- Shows the maker's name on the front of a floor-standing grinding machine.
- Needs at least 75 x 35 mm of clear face for the lettering.
- Lies on a flat, painted iron wall 8 mm thick. The wall has two M3 threaded holes, level with each other and 82 mm apart; the screws' heads are 5.7 mm across.
- Room, from the point midway between those holes: 65 mm to the left, 77 mm to the right, 50 mm up and 27 mm down.
- No load. It is splashed with coolant and wiped down, in a shop with abrasive dust.
- Yearly need: 20.

Two screws 82 mm apart leave 82 - 5.7 = 76.3 mm between their heads, so the lettering fits between them and nothing interrupts it. The plate is 38 mm high for the same reason, and stays 8 mm short of the room below.

It is 92 mm long. That puts each 3.4 mm hole 5 mm from the end, with 2.15 mm of plate still showing outside the screw's head. The corners have a radius of 3 mm, so a wiping cloth doesn't catch on them.

The wall backs the plate everywhere, so 1 mm is thick enough. I use aluminium 5052 because it doesn't rust when coolant reaches a scratch or the edge of a hole. Outline and holes are cut by laser in one go, which needs no die for 20 plates a year. Black paint gives the lettering a dark ground.

CAD program (FreeCAD, mm):

```python
"""Name plate."""

import FreeCAD as App
import Part
from FreeCAD import Vector

CLEAR = {3: 3.4, 4: 4.5, 5: 5.5, 6: 6.6, 8: 9, 10: 11, 12: 13.5}  # clearance holes
NAME_PLATE_SIZE = (92, 38)


def plate_screws(size):
    return [(side * (size[0] / 2 - 5), 0) for side in (-1, 1)]


size = NAME_PLATE_SIZE

p = Part.makeBox(size[0], size[1], 1, Vector(-size[0] / 2, -size[1] / 2, 0))
p = p.makeFillet(3, [e for e in p.Edges if e.BoundBox.ZLength > 0.5])
for x, y in plate_screws(size):
    p = p.cut(Part.makeCylinder(CLEAR[3] / 2, 1, Vector(x, y, 0)))

result = p
Part.show(result)
```
